Front end of a 5.5 kW servo motor that is built into a robot.

- Datum: the mounting face; minus is into the motor.
- Robot side: 114.3 mm seat and four M12 threads on a 200 mm circle at 45°. Grease stands behind this joint.
- Motor frame: 180 mm square with a 166 mm bore, from −20. A channel 32 mm square down each corner leaves room for the mounting screws and their heads. Four M8 tie bolts come from the rear on a 180 mm circle, 27° off the axes.
- Front bearing: 35 × 72 × 17 mm, from −12 to −29. Shaft seal: 35 × 50 × 7 mm, from −3 to 4.
- End windings begin at −26 and leave 130 mm free inside; the rotor begins at −36.
- Load: 88 N m peak, and about 4.3 kN across the bearing from a pinion.
- Three motors to a robot: 360 a year.

Bearing, frame and robot must share one axis, so nearly every surface here is turned. The shield is sawn from square 6061-T6 bar and turned from both sides. At 360 a year a die-casting die wouldn't pay, and the seats would still need turning.

The flange is 20 mm thick, from the mounting face to the frame. That leaves room for M8 threads, of which the tie bolts use 15 mm, enough in aluminium. Four 13.5 mm holes take the mounting screws.

A 4 mm pilot centres the motor on the robot, and a 4 mm register of 165.96 mm centres the frame. The bearing sits in an 88 mm boss that reaches in under the end windings, so it costs no extra length. On its seat 4.3 kN is only 4,300 / (72 × 17) = 3.5 MPa.

An O-ring groove round the pilot keeps the robot's grease in.

CAD program (build123d, mm):

```python
"""Main front shield."""

from functools import cache
from math import cos, dist, radians, sin, sqrt
from typing import NamedTuple
from build123d import *

X = Vector(1, 0, 0)
Z = Vector(0, 0, 1)
HERE = Location()
PITCH = {3: 0.5, 4: 0.7, 5: 0.8, 6: 1, 8: 1.25, 10: 1.5, 12: 1.75, 16: 2, 20: 2.5, 24: 3}
CLEAR = {3: 3.4, 4: 4.5, 5: 5.5, 6: 6.6, 8: 9, 10: 11, 12: 13.5, 16: 17.5, 20: 22}
COUNTERBORE = {3: 6.5, 4: 8, 5: 10, 6: 11, 8: 15, 10: 18, 12: 20}
POINT = 0.3  # a 118 degree drill's point, in diameters
LEAD_IN = 0.5
SLIP = 0.04
SLOT_PLAY = (0.02, 2)  # of a dowel in its slot: across, along
CUT = Mode.SUBTRACT


def frame(origin, z, x=None):
    return Plane(origin, x_dir=x, z_dir=z).location


def spot(place, *point):
    return (place * Pos(*point)).position


def way(place, direction=Z):
    return spot(place, *direction) - place.position


def circle(d, angles):
    return [(d / 2 * cos(radians(a)), d / 2 * sin(radians(a))) for a in angles]


def evenly(count, first=0):
    return [first + 360 * k / count for k in range(count)]


def on_z(z, spots):
    return [Vector(x, y, z) for x, y in spots]


def anticlockwise(points):
    area = sum(a[0] * b[1] - a[1] * b[0] for a, b in zip(points, [*points[1:], points[0]]))
    return list(points) if area > 0 else list(points)[::-1]


def outline(points, plane=Plane.XY):
    """A closed sketch; a third number rounds that corner."""
    with BuildSketch(plane) as sketch:
        Polygon(*[p[:2] for p in anticlockwise(points)], align=None)
        for p in points:
            if len(p) > 2:
                fillet(sketch.vertices().sort_by_distance((*p[:2], 0))[0], p[2])
    return sketch.sketch


def oblong(u0, u1, v0, v1, radius=0):
    return [(u, v, radius) if radius else (u, v) for u, v in ((u0, v0), (u1, v0), (u1, v1), (u0, v1))]


def broken(points, size=LEAD_IN):
    """A turned section (radius, height) with its outside corners chamfered."""
    points, out = anticlockwise(points), []
    for a, b, c in zip([points[-1], *points], points, [*points[1:], points[0]]):
        bend = ((b[0] - a[0]) * (c[1] - b[1]) - (b[1] - a[1]) * (c[0] - b[0])) / dist(a, b) / dist(b, c)
        if bend > 0.99 and b[0] > 0 and min(dist(a, b), dist(b, c)) > 2.2 * size:
            out += [tuple(v + (w - v) * size / dist(b, end) for v, w in zip(b, end)) for end in (a, c)]
        else:
            out.append(b)
    return out


def stepped(start, *steps):
    """The side of a turned piece from height start: steps of (diameter, up to height)."""
    points = []
    for d, end in steps:
        points += [(d / 2, start), (d / 2, end)]
        start = end
    return points


def section_of(outside, inside=None, size=LEAD_IN):
    """The chamfered section between two sides that run the same way; solid if there is no inside."""
    inside = inside or [(0, outside[0][1]), (0, outside[-1][1])]
    return broken(outside + inside[::-1], size)


def turn(section, place=HERE, mode=Mode.ADD):
    revolve(outline(section, Plane(place * Plane.XZ.location)), Axis(place.position, way(place)), mode=mode)


class Holes(NamedTuple):
    """Holes that enter at points; out points away from the metal."""
    name: str
    points: list
    out: Vector
    d: float
    depth: float
    through: bool = False
    pitch: float = 0
    reamed: bool = False
    sunk: tuple = ()  # counterbore: diameter, depth
    countersink: float = 0

    @property
    def drill(self):
        if self.d > 13 and self.pitch + self.reamed:
            return round(2 * (self.d - self.pitch - 0.5 * self.reamed)) / 2
        return round(self.d - self.pitch - 0.2 * self.reamed, 1)

    @property
    def drilled(self):
        """How deep the drill's full diameter goes."""
        return self.depth if self.through else self.depth + 3 * self.pitch

    def section(self):
        side = [(self.sunk[0] / 2, 0), (self.sunk[0] / 2, -self.sunk[1]), (self.d / 2, -self.sunk[1])] if self.sunk else [(self.d / 2, 0)]
        if self.countersink:
            side = [(self.countersink / 2, 0), (self.d / 2, (self.d - self.countersink) / 2)]
        side.append((self.d / 2, -self.depth))
        if self.drilled > self.depth:
            side += [(self.drill / 2, -self.depth), (self.drill / 2, -self.drilled)]
        return [(0, 0), *side, (0, -self.drilled - POINT * self.drill * (not self.through))]


class Slot(NamedTuple):
    """For a dowel that only clocks its piece: close across, and free toward the register or dowel that locates it.."""
    name: str
    point: Vector
    out: Vector
    toward: Vector
    dowel: float
    depth: float

    @property
    def width(self):
        return self.dowel + SLOT_PLAY[0]

    def sketch(self):
        with BuildSketch(Plane(frame(self.point, self.out, self.toward - self.point))) as sketch:
            SlotOverall(self.dowel + SLOT_PLAY[1], self.width)
        return sketch.sketch


def tapped(name, points, out, size, depth, through=False, pitch=0):
    return Holes(name, points, out, size, depth, through, pitch or PITCH[size])


def passing(name, points, out, size, depth, sunk=0):
    return Holes(name, points, out, CLEAR[size], depth, True, sunk=(COUNTERBORE[size], sunk) if sunk else ())


def machine(cuts):
    """Takes holes and seats out of the piece that is being built."""
    cutters = []
    for cut in cuts:
        if isinstance(cut, Slot):
            cutters.append(extrude(cut.sketch(), -cut.depth, mode=Mode.PRIVATE))
            continue
        with BuildPart() as cutter:
            turn(cut.section())
        cutters += [frame(p, cut.out) * cutter.part for p in cut.points]
    if cutters:
        add(cutters, mode=CUT)


class Key(NamedTuple):
    """DIN 6885 A key on a shaft along z, on its +x side."""
    shaft: float
    width: float
    height: float
    depth: float
    length: float

    @property
    def floor(self):
        return self.shaft / 2 - self.depth

    @property
    def top(self):
        return self.floor + self.height + 0.3


class ORing(NamedTuple):
    """An O-ring in a flat face that looks along +z, or round a spigot of diameter d."""
    d: float
    z: float
    on_spigot: bool = False
    cord: float = 2

    @property
    def depth(self):
        return 0.8 * self.cord

    @property
    def width(self):
        return 1.25 * self.cord

    @property
    def middle(self):
        """Radius and height of the cord's middle."""
        return ((self.d - self.depth) / 2, self.z) if self.on_spigot else (self.d / 2, self.z - self.depth / 2)

    @property
    def groove(self):
        (r, z), across, along = self.middle, *((self.depth + 0.2, self.width) if self.on_spigot else (self.width, self.depth + 0.2))
        r, z = (r + 0.1, z) if self.on_spigot else (r, z + 0.1)
        return oblong(r - across / 2, r + across / 2, z - along / 2, z + along / 2)

    @property
    def side(self):
        """The groove, as part of a spigot's rising side."""
        low, high = self.z - self.width / 2, self.z + self.width / 2
        return [(self.d / 2, low), (self.d / 2 - self.depth, low), (self.d / 2 - self.depth, high), (self.d / 2, high)]


class Bearing(NamedTuple):
    name: str
    bore: float
    d: float
    width: float

    @property
    def race(self):
        return self.bore + 0.32 * (self.d - self.bore)


class Motor(NamedTuple):
    """The shaft points along +z from the flange's face; lengths are measured back from that face."""
    name: str
    side: float
    notch: float
    pilot: float
    circle: float
    screw: int
    flange: float
    frame_end: float
    shield_end: float
    cap_end: float
    stator: float
    rotor: float
    stack: tuple  # the laminations and the magnets run from, to
    winding: float  # height of the end windings
    boss: float  # the rear bearing's boss reaches so far in under them
    core: float
    reach: float
    key: Key
    brake_key: Key
    front: Bearing
    rear: Bearing
    seal: float
    tie: int
    tie_circle: float
    brake: float
    brake_length: float
    room: float
    cap: float
    lead: float  # hole for the four cores to the stator
    lead_circle: float
    plug: float
    cable: float
    spring: tuple  # preload spring: outside, bore, thickness

    @property
    def swing(self):
        return round(self.side * sqrt(2))

    @property
    def mounts(self):
        return circle(self.circle, evenly(4, 45))

    @property
    def ties(self):
        return circle(self.tie_circle, evenly(4, 27))

    @property
    def front_at(self):
        return -FRONT_WEB - self.front.width

    @property
    def rear_at(self):
        return self.boss - self.frame_end + 2 - self.rear.width

    @property
    def brake_at(self):
        return self.rear_at - 6

    @property
    def encoder_at(self):
        return self.brake_at - self.brake_length

    @property
    def brake_spots(self):
        return circle(self.brake - 12, evenly(3, 60))

    @property
    def brake_pin(self):
        return circle(self.brake - 12, [120])

    @property
    def cap_spots(self):
        return circle(self.cap + 9, evenly(4, 45))

    @property
    def plug_at(self):
        return -self.plug

    @property
    def plug_spots(self):
        return [(s * PLUG_SCREWS[0], self.plug_at + s * PLUG_SCREWS[1]) for s in (-1, 1)]

    @property
    def key_at(self):
        return (self.reach + SHOULDER) / 2

    @property
    def brake_key_at(self):
        return self.brake_at - 11

    @property
    def o_ring(self):
        return ORing(int(self.pilot) + 8, 0)

    @property
    def socket(self):
        """Where the encoder's socket stands on the cap; its plug's cable leaves along x."""
        return frame((self.cap / 2, 0, 22 - self.cap_end), X, -Z) if self is MAIN else frame((34, 0, -self.cap_end), -Z, -X)


SPIGOT = 4
FRONT_WEB = 12
SHOULDER = 5
SEAL_WIDTH = 7
PLUG_SCREWS = (16, 15)
MAIN = Motor("Main", 180, 58, 114.3, 200, 12, 20, 160, 215, 264, 166, 122, (36, 144), 10, 8, 42, 55, Key(28, 8, 7, 4, 40), Key(30, 8, 7, 4, 18),
             Bearing("6207", 35, 72, 17), Bearing("6206", 30, 62, 16), 50, 8, 180, 136, 38, 144, 148, 13, 151, 190, 14, (61.5, 40.5, 0.7))


def front_shield_section(m):
    return section_of(stepped(m.front_at, (m.front.d + 16, -m.flange - SPIGOT), (m.stator - SLIP, -m.flange), (m.swing, 0), (m.pilot - SLIP, SPIGOT)),
                      stepped(m.front_at, (m.front.d, -FRONT_WEB), (m.front.d - 8, 1.5 - FRONT_WEB), (m.front.bore + 6, SPIGOT - SEAL_WIDTH), (m.seal, SPIGOT)))


def front_shield_cuts(m):
    return [passing("mounting holes", on_z(0, m.mounts), Z, m.screw, m.flange), tapped("tie bolt threads", on_z(-m.flange, m.ties), -Z, m.tie, m.flange, True)]


@cache
def make_front_shield(m):
    with BuildPart() as part:
        turn(front_shield_section(m))
        extrude(outline(oblong(-m.side / 2, m.side / 2, -m.side / 2, m.side / 2, m.screw + 4)), m.front_at, both=True, mode=Mode.INTERSECT)
        turn(m.o_ring.groove, mode=CUT)
        machine(front_shield_cuts(m))
    return part.part


result = make_front_shield(MAIN)
```
